- Fixed half of a dental model's hinge.
- Datum, in mm: lower mounting face and bench z 0, jaw's rear face y 0, midline x 0.
- M4 screws in the rear face at x ±14.5, z 5.5.
- Upper cheeks' inner faces at x ±31.8.
- 3 mm pivot pins at y 23, z 55. They travel 4 mm, up and back at 30°.
- Springs pull 6 to 8 N from x ±21.6, y 18.7, z 59.7.
- At 65° open, the upper cheeks' tabs bear on these cheeks from (y 26.3, z 39.5) to (28, 35.9), and their 3.5 mm studs are centred at (24.6, 63).
- Latches, 7.2 mm wide, 12 to 13 mm from the pivot and 34° below horizontal behind it, must lock the open jaw: 140 N each.
- 50 N at the incisors against the open stop, 94 mm from the cheeks' middle.
- Open, the model must not fall backward.
- Up to 30 g; 6,000 a year.

One U of 2.5 mm aluminium 5052-H32 does all this at about 22 g; steel of the same shape would weigh 65 g. It is stamped and bent in a progressive die, with an inside radius of one thickness, and anodised.

Each cheek has a closed slot, 3.2 mm wide and 7 mm long, whose ends stop the pin. Round it the outline carries the ledge for the tab, a horn for the stud, and a catch for the latch. The catch's underside lies nearly square to the latch's push, and its back is arched so the latch can ride over.

The cheek is narrowest at the ledge, 7.5 mm. Half of 50 N at 94 mm bends it to about 100 MPa, half of yield. The lower corners run back 36 mm along the bench as heels.

The 2.5 mm spring holes lie only 2 mm from the bends, so they are drilled after bending.

CAD program (CadQuery, mm):

```python
"""Lower bracket."""

import math

import cadquery as cq

HEIGHT = 64  # both jaws, closed
REAR_X, REAR_Z, REAR_HOLE = 14.5, 5.5, 4.5
SHEET = 2.5
BEND_R = SHEET
LOWER_X = 30.3
PIVOT = cq.Vector(23, 55)  # y, z
OPENING = 65
GLIDE, GLIDE_ANGLE, PIN_PLAY = 4, 30, 0.2  # the slot in the lower cheek: the path of the jaw joint
TAB_BOTTOM = 51.5
LOWER_TOP, HEEL_Y = 19, 38  # the heels stand on the bench, and keep the open model from tipping back
STUB_D = 3
ANCHOR_X, ANCHOR_Z, ANCHOR_HOLE = 22, 15.5, 2.5  # the spring hooks through the lower web


def about_pivot(along, across, angle, radius):
    """A corner (y, z, radius), measured from the pivot in axes that are turned up by the angle."""
    c, s = math.cos(math.radians(angle)), math.sin(math.radians(angle))
    return PIVOT.x + along * c - across * s, PIVOT.y + along * s + across * c, radius


HORN = [(25.8, 61.4, 1.3), (27, 64.3, 1.3)]
CATCH = [(32, 62, 7), (35.9, 56.3, 8), (36.9, 53.8, 0.5), (33.6, 54.6, 1.3)]
LOWER_CHEEK = [(9, LOWER_TOP, 6), (18.5, 33, 15), (18.5, 49.5, 2), (17, 52, 3), (18.4, 57.2, 4), *HORN, *CATCH,
               about_pivot(14, TAB_BOTTOM - PIVOT.y, -OPENING, 2),  # the ledge that stops the tab
               about_pivot(25, TAB_BOTTOM - PIVOT.y, -OPENING, 4), (30, 14, 15), (HEEL_Y + 2, 0, 2)]
SLOT_MIDDLE = about_pivot(GLIDE / 2, 0, GLIDE_ANGLE, 0)[:2]


def outline(corners):
    """A sketch from corners (a, b, radius)."""
    points = [corner[:2] for corner in corners]
    sketch = cq.Sketch().polygon([*points, points[0]])
    for a, b, radius in corners:
        if radius:
            sketch.vertices(cq.selectors.NearestToPointSelector((a, b, 0))).fillet(radius).reset()
    return sketch


def bent_block(x, y, radius):
    """Block from y to beyond the heels, x to each side, with its two front edges rounded."""
    return (
        cq.Workplane("XY")
        .moveTo(0, (y + 2 * HEEL_Y) / 2)
        .rect(2 * x, 2 * HEEL_Y - y)
        .extrude(HEIGHT)
        .edges("|Z and <Y")
        .fillet(radius)
    )


side = (
    cq.Workplane("YZ")
    .placeSketch(outline([(0, LOWER_TOP, 0), *LOWER_CHEEK, (0, 0, 0)]))
    .extrude(2 * LOWER_X, both=True)
)
slot = (
    cq.Workplane("YZ")
    .pushPoints([SLOT_MIDDLE])
    .slot2D(GLIDE + STUB_D, STUB_D + PIN_PLAY, GLIDE_ANGLE)
    .extrude(2 * LOWER_X, both=True)
)
rear_holes = (
    cq.Workplane("XZ")
    .pushPoints([(-REAR_X, REAR_Z), (REAR_X, REAR_Z)])
    .circle(REAR_HOLE / 2)
    .extrude(2 * SHEET, both=True)
)
anchor_holes = (
    cq.Workplane("XZ")
    .pushPoints([(-ANCHOR_X, ANCHOR_Z), (ANCHOR_X, ANCHOR_Z)])
    .circle(ANCHOR_HOLE / 2)
    .extrude(2 * SHEET, both=True)
)

result = (
    bent_block(LOWER_X, 0, BEND_R + SHEET)
    .cut(bent_block(LOWER_X - SHEET, SHEET, BEND_R))
    .intersect(side)
    .cut(slot)
    .cut(rear_holes)
    .cut(anchor_holes)
)
```
